On top of a duct inspection robot, a small camera and its ring of LEDs need a housing in front of the head's block. Datum: the block's front face on the camera's axis, distances forward.

- The block has a round recess, 24 mm across and 1.7 mm deep, and an 8 mm duct for leads 7 mm above the axis. Two M4 holes are tapped 8 mm deep into the recess's floor, 7 mm to each side of the axis and 4 mm below it.
- The camera comes as an insert. Its front rim is 45 mm across, with a spigot behind it, 40.94 mm across and 5 mm long. Two dimples in the spigot, 2.1 mm across, take set screws: they lie 2.5 mm behind the rim, 45 degrees to each side of the bottom. Boards and screws reach 23 mm behind the rim.
- Five leads come through the duct. They are plugged in before the insert is pushed home, so they need room for slack.
- The picture must stay upright, and the insert must come out for repair.
- Torches on both sides leave 59 mm between them.
- Expect knocks, dust and damp.
- Build rate: 60 a year.

The insert sets the diameters and the leads set the length. The tube is turned from 6061-T6, 45 mm outside to run flush with the insert's rim, and bored 41 mm, which leaves a 2 mm wall.

It reaches 51 mm forward. With a 3 mm floor, that leaves about 25 mm behind the camera's screws for the slack of five leads.

A spigot, 23.94 mm across and 1.5 mm long, centres the tube in the block's recess. Two M4 screws through the floor hold it and stop it turning, and an 8 mm hole continues the lead duct. Two M2 set screws from below, 2.5 mm behind the front edge, hold the insert in and keep the picture upright. They come out with a key for repair.

Left bare, the tube would let in damp and fine dust: both end joints are metal on metal with 0.06 mm of play across the spigots, and the set screws' holes go through the wall. So on assembly, the tube's foot is bedded on the block, and the insert's rim on the tube, in a thin film of neutral-cure silicone, with a dab over each set screw. For repair, the dabs are picked out first; once the set screws are out, a blade round the seam frees the rim.

CAD program (build123d, mm):

```python
"""Camera tube. Z points forward and Y up; z = 0 is the spigot's rear end, so the block's front face lies at z = 1.5."""

import math
from dataclasses import dataclass
from build123d import *

CAMERA_Z, CAMERA_D, CAMERA_L = 7, 45, 51
CAMERA_PILOT = 24
DUCT_D = 8
DUCT_Z = 14
BEZEL_SPIGOT = 41
PITCHES = {2: 0.4, 2.5: 0.45, 3: 0.5, 4: 0.7, 5: 0.8, 6: 1}
RUN = 0.06
POINT = math.tan(math.radians(31))  # height of a drill's point over its radius


def polar(r, angle):
    return r * math.cos(math.radians(angle)), r * math.sin(math.radians(angle))


def facing(point, way):
    """A place at the point whose z points that way."""
    return Plane(point, z_dir=way).location


def on_face(points, z, way=1):
    return [facing((x, y, z), (0, 0, way)) for x, y in points]


def half_section(points):
    with BuildSketch(Plane.XZ) as section:
        with BuildLine():
            Polyline(*points, close=True)
        make_face()
    return Plane.XZ * section.sketch_local


@dataclass
class Turned:
    """A turned shape. From the station `start` on, each step is (diameter, station at which it ends) and a
    taper adds its last diameter; 0 inside is solid. Outer corners get a chamfer of `edge`. The piece's z = 0 lies at `start`."""
    start: float
    outside: list
    inside: list = ()
    edge: float = 0.4

    @property
    def length(self):
        return self.outside[-1][1] - self.start

    def z(self, station):
        return station - self.start

    def corners(self, steps):
        points, z = [], 0
        for d, end, *last in steps:
            points += [(d / 2, z), ((last or [d])[0] / 2, self.z(end))]
            z = self.z(end)
        return [p for p, before in zip(points, [None, *points]) if p != before]

    def outline(self):
        ring = [Vector(p) for p in self.corners(self.outside) + self.corners(self.inside or [(0, self.outside[-1][1])])[::-1]]
        points = []
        for a, b, c in zip(ring[-1:] + ring, ring, ring[1:] + ring[:1]):
            size = min(self.edge, 0.35 * (b - a).length, 0.35 * (c - b).length)
            come, go = (b - a).normalized(), (c - b).normalized()
            points += [b - come * size, b + go * size] if b.X > 0 and come.cross(go).Z > 0.9 and size > 0.6 * self.edge else [b]
        return [(p.X, p.Y) for p in points]

    def section(self):
        return half_section(self.outline())


@dataclass
class Holes:
    """Like holes. Each place is a mouth, with z pointing out of the work."""
    places: list
    d: float
    depth: float
    kind: str = "drill"  # or "tap", "ream", "flat"
    through: bool = False
    sink: float = 0  # countersunk for a screw of this size
    seat: tuple = (0, 0)  # counterbore: diameter, depth
    fine: float = 0  # a pitch that isn't coarse
    lead: float = 0  # chamfer at the mouth

    @property
    def pitch(self):
        return self.fine or PITCHES[self.d]

    @property
    def core(self):
        """Diameter of the drill."""
        d = self.d - (self.pitch if self.kind == "tap" else 0.2 * (self.kind == "ream"))
        return round(20 * d) / 20 if d <= 13 else round(4 * d) / 4

    @property
    def drilled(self):
        """Depth of the drill's full diameter."""
        return self.depth + (1.7 * self.pitch if self.kind == "tap" else 0.6 * (self.kind == "ream"))

    @property
    def seats(self):
        """Where the screws' heads bear."""
        return [place * Pos(0, 0, -self.seat[1]) for place in self.places]

    def shape(self):
        r = self.d / 2
        if self.sink:
            points = [(0, 0), (1.12 * self.sink, 0), (r, r - 1.12 * self.sink)]
        elif self.seat[0]:
            points = [(0, 3), (self.seat[0] / 2, 3), (self.seat[0] / 2, -self.seat[1]), (r, -self.seat[1])]
        else:
            points = [(0, 0), (r + self.lead, 0)] + [(r, -self.lead)] * (self.lead > 0)
        points.append((r, -self.depth))
        if self.through or self.kind == "flat":
            points.append((0, -self.depth))
        else:
            if self.kind != "drill":
                points += [(self.core / 2, -self.depth), (self.core / 2, -self.drilled)]
            points.append((0, -self.drilled - POINT * self.core / 2))
        return Solid.revolve(half_section(points).face(), 360, Axis.Z)


def drill(*tables):
    for holes in tables:
        with Locations(*holes.places):
            add(holes.shape(), mode=Mode.SUBTRACT)


CAMERA_POINTS = [(side * 7, -4) for side in (1, -1)]  # about the camera's axis
CAMERA_TUBE = Turned(-1.5, [(CAMERA_PILOT - RUN, 0), (CAMERA_D, CAMERA_L)], [(0, 3), (BEZEL_SPIGOT, CAMERA_L)], 0.5)  # both end joints are bedded in silicone on assembly
TUBE_HOLES = Holes(on_face(CAMERA_POINTS, 0, -1), 4.5, CAMERA_TUBE.z(3), through=True)
TUBE_DUCT = Holes(on_face([(0, DUCT_Z - CAMERA_Z)], 0, -1), DUCT_D, CAMERA_TUBE.z(3), through=True)
BEZEL_SET_ANGLES, BEZEL_SET_AT = (225, 315), 2.5  # two set screws from below keep the bezel in and the camera upright
TUBE_SETS = Holes([facing((*polar(CAMERA_D / 2, a), CAMERA_TUBE.length - BEZEL_SET_AT), (*polar(1, a), 0)) for a in BEZEL_SET_ANGLES], 2, (CAMERA_D - BEZEL_SPIGOT) / 2 + 0.5, "tap", True)

with BuildPart() as tube:
    revolve(CAMERA_TUBE.section())
    drill(TUBE_HOLES, TUBE_DUCT, TUBE_SETS)

result = tube.part
```
